Behind the board stack of a quadcopter, loose units and heavy leads need one holder that survives vibration and 7 g climbs. The datum is the deck under the video transmitter's centre, with y to the rear, in mm. The transmitter is 33.5 square and sits 6.5 above the deck on 4 mm risers at (±12.75, ±12.75). Two 4.5 mm battery leads run beneath it at x ±3.6. Posts of 5 mm stand at (±16, -23), and side-panel sleeves press down round them at 8.3 above the deck. A capacitor, 12.5 across and 20 long, lies crosswise at y -25, its axis 14.9 up. Behind the transmitter, find room for a 6 x 5 x 11 USB port opening to the left and an 11 x 3 x 11 receiver. A circuit board begins at y -33, the tail mount at y 25.1, and a roof is 24 above the deck. We need 2,000 a year.

The leads, capacitor, receiver and USB port all need gripping, and separate clips would each want a fastening. One moulding in TPU can snap, pinch and cushion, and it does not chafe the leads.

A 1 mm floor keeps the leads off the deck. Two ribs, 1.6 mm thick, hold them in round seats whose mouths are about 3.9 mm wide, so a 4.5 mm lead snaps in. Bosses grip the four risers but stop 0.2 mm below the transmitter, leaving the metal risers to carry it. Side lips centre its case.

Two saddles reach 2 mm above the capacitor's axis and close over it. At the rear, the left tower is a pocket for the USB port. The right one forms jaws 2.8 mm apart for the 3 mm receiver. Eyes round the posts stand 8.5 mm high, so the panel sleeves squeeze them by 0.2 mm and hold the tray down. The upright posts and pockets are drafted to leave the mould upward from the flat underside.

CAD program (FreeCAD, mm):

```python
"""Electronics tray. The brief's datum, on the deck under the transmitter's centre, lies here at (0, 59, 17.5); +x is the craft's left."""

import math
import FreeCAD as App
import Part
from FreeCAD import Vector

FOOT_H = 10
ARM_T = 5
PLATE_T = 2.5
ARM_TOP = FOOT_H + ARM_T
DECK_Z = ARM_TOP + PLATE_T
MID_POST = (16, 36)
POST_D = 5
SLEEVE_D = 7.8
DRAFT = 1
TRAY_EYE_TOP = 26
XT60_PITCH = 7.2
VTX_Y, VTX_W, VTX_H, VTX_HOLES, RISER_H = 59, 33.5, 13, 25.5, 6.5  # standard 25.5 x 25.5 M2 pattern
VTX_Z = DECK_Z + RISER_H
CAPACITOR, CAPACITOR_D, CAPACITOR_L = (-1, 34, 32.4), 12.5, 20
USB_SHELL = (3.2, 8.9)
USB_BODY = (6, 5, 11)
USB_Z = 25
RECEIVER = (11, 3, 11)
RECEIVER_X = -8
TRAY = [(9, 26.4, 1), (9, 33.5, 1), (15, 33.5, 1), (15, 49, 2), (12.5, 52, 2), (12.5, 66, 2), (15, 69, 2), (15, 75, 2), (14.5, 83.8, 1)]
TRAY_T, RIB_T, RIB_TOP, BOSS_D, RISER_D, LIP_X, LIP_H, TRAY_GRIP = 1, 1.6, 22, 6.6, 4, (15, 18.2), 1.5, 0.2
SADDLE_X, SADDLE, TOWER_AT, TOWER, TOWER_TOP = 7.8, (1.8, 15.2), (10.4, 80), (8.4, 7.6), 29.5
BATTERY_LEAD_D = 4.5  # 12 AWG
BATTERY_LEAD_Z = DECK_Z + TRAY_T + BATTERY_LEAD_D / 2


def outline(points, z):
    """A polygon whose corners (x, y, radius) are rounded."""
    arcs = []
    for before, (x, y, radius), after in zip(points[-1:] + points[:-1], points, points[1:] + points[:1]):
        corner = Vector(x, y, z)
        back = (Vector(before[0], before[1], z) - corner).normalize()
        ahead = (Vector(after[0], after[1], z) - corner).normalize()
        half_angle = back.getAngle(ahead) / 2
        reach = radius / math.tan(half_angle)
        middle = corner + (back + ahead).normalize() * (radius / math.sin(half_angle) - radius)
        arcs.append((corner + back * reach, middle, corner + ahead * reach))
    edges = []
    for arc, following in zip(arcs, arcs[1:] + arcs[:1]):
        edges.append(Part.Arc(*arc).toShape())
        edges.append(Part.LineSegment(arc[2], following[0]).toShape())
    return Part.Wire(edges)


def both_sides(half):
    return half + [(-x, *rest) for x, *rest in half[::-1]]


def pair(x, y):
    return [(x, y), (-x, y)]


def four(x, y, about=0):
    return pair(x, about - y) + pair(x, about + y)


VTX_SCREWS = four(VTX_HOLES / 2, VTX_HOLES / 2, VTX_Y)


def post_bores(places, low, high):
    top_radius = POST_D / 2 + (high - low) * math.tan(math.radians(DRAFT / 2))
    return [Part.makeCone(POST_D / 2, top_radius, high - low, Vector(x, y, low)) for x, y in places]


def upright(places, size, start, end):
    """Drafted posts of the tray, or, drawn downward, its pockets. size: a diameter, or length and width."""
    height = abs(end - start)
    less = height * math.tan(math.radians(1.2 * DRAFT))
    if isinstance(size, tuple):
        wires = []
        for z, length, width in ((start, size[0], size[1]), (end, size[0] - less, size[1] - less)):
            x, y = length / 2, width / 2
            wires.append(outline([(-x, -y, 0.5), (x, -y, 0.5), (x, y, 0.5), (-x, y, 0.5)], z))
        post = Part.makeLoft(wires, True, True)
    else:
        post = Part.makeCone(size / 2, (size - less) / 2, height, Vector(0, 0, start), Vector(0, 0, end - start))
    return [post.translated(Vector(x, y, 0)) for x, y in places]


(capacitor_x, capacitor_y, capacitor_z), (tower_x, tower_y), floor = CAPACITOR, TOWER_AT, DECK_Z + TRAY_T
part = Part.Face(outline(both_sides(TRAY), DECK_Z)).extrude(Vector(0, 0, TRAY_T))

# clips for the battery leads
part = part.fuse(upright([(0, VTX_Y + way * VTX_HOLES / 2) for way in (1, -1)], (VTX_HOLES, RIB_T), DECK_Z, RIB_TOP)).removeSplitter()
part = part.cut([Part.makeCylinder(BATTERY_LEAD_D / 2, VTX_W, Vector(x, VTX_Y - VTX_W / 2, BATTERY_LEAD_Z + 0.1), Vector(0, 1, 0))
                 for x in (XT60_PITCH / 2, -XT60_PITCH / 2)])

# bosses round the risers, and lips that centre the transmitter
part = part.fuse(upright(VTX_SCREWS, BOSS_D, DECK_Z, VTX_Z - 0.2)).removeSplitter()
part = part.fuse(upright(four(sum(LIP_X) / 2, VTX_HOLES / 2, VTX_Y), (LIP_X[1] - LIP_X[0], 3), DECK_Z, VTX_Z + LIP_H)).removeSplitter()
part = part.cut(Part.makeBox(VTX_W + 0.3, VTX_W, VTX_H, Vector(-(VTX_W + 0.3) / 2, VTX_Y - VTX_W / 2, VTX_Z - 0.2)))
part = part.cut(upright(VTX_SCREWS, RISER_D - TRAY_GRIP / 2, VTX_Z, DECK_Z))

# saddles for the capacitor
part = part.fuse(upright(pair(SADDLE_X, capacitor_y), SADDLE, DECK_Z, capacitor_z + 2)).removeSplitter()
part = part.cut(Part.makeCylinder((CAPACITOR_D - TRAY_GRIP) / 2, CAPACITOR_L + 2,
                                  Vector(capacitor_x - (CAPACITOR_L + 2) / 2, capacitor_y, capacitor_z), Vector(1, 0, 0)))

# the left tower is a pocket for the USB port, the right one a pair of jaws for the receiver
part = part.fuse(upright(pair(*TOWER_AT), TOWER, DECK_Z, TOWER_TOP)).removeSplitter()
part = part.cut(upright([TOWER_AT], (USB_BODY[0], USB_BODY[1] - TRAY_GRIP / 2), TOWER_TOP, USB_Z - USB_BODY[2] / 2)
                + upright([(tower_x + TOWER[0] / 2, tower_y)], (TOWER[0], USB_SHELL[0] + 0.3), TOWER_TOP, USB_Z - USB_SHELL[1] / 2 - 0.2)
                + upright([(-tower_x, tower_y)], (USB_BODY[0], RECEIVER[1] - 0.6), TOWER_TOP, floor)
                + upright([(RECEIVER_X, tower_y)], (RECEIVER[0], RECEIVER[1] - TRAY_GRIP), TOWER_TOP, VTX_Z))

part = part.fuse(upright(pair(*MID_POST), SLEEVE_D, DECK_Z, TRAY_EYE_TOP)).removeSplitter()
part = part.cut(post_bores(pair(*MID_POST), DECK_Z, TRAY_EYE_TOP))

result = part.removeSplitter()
Part.show(result)
```
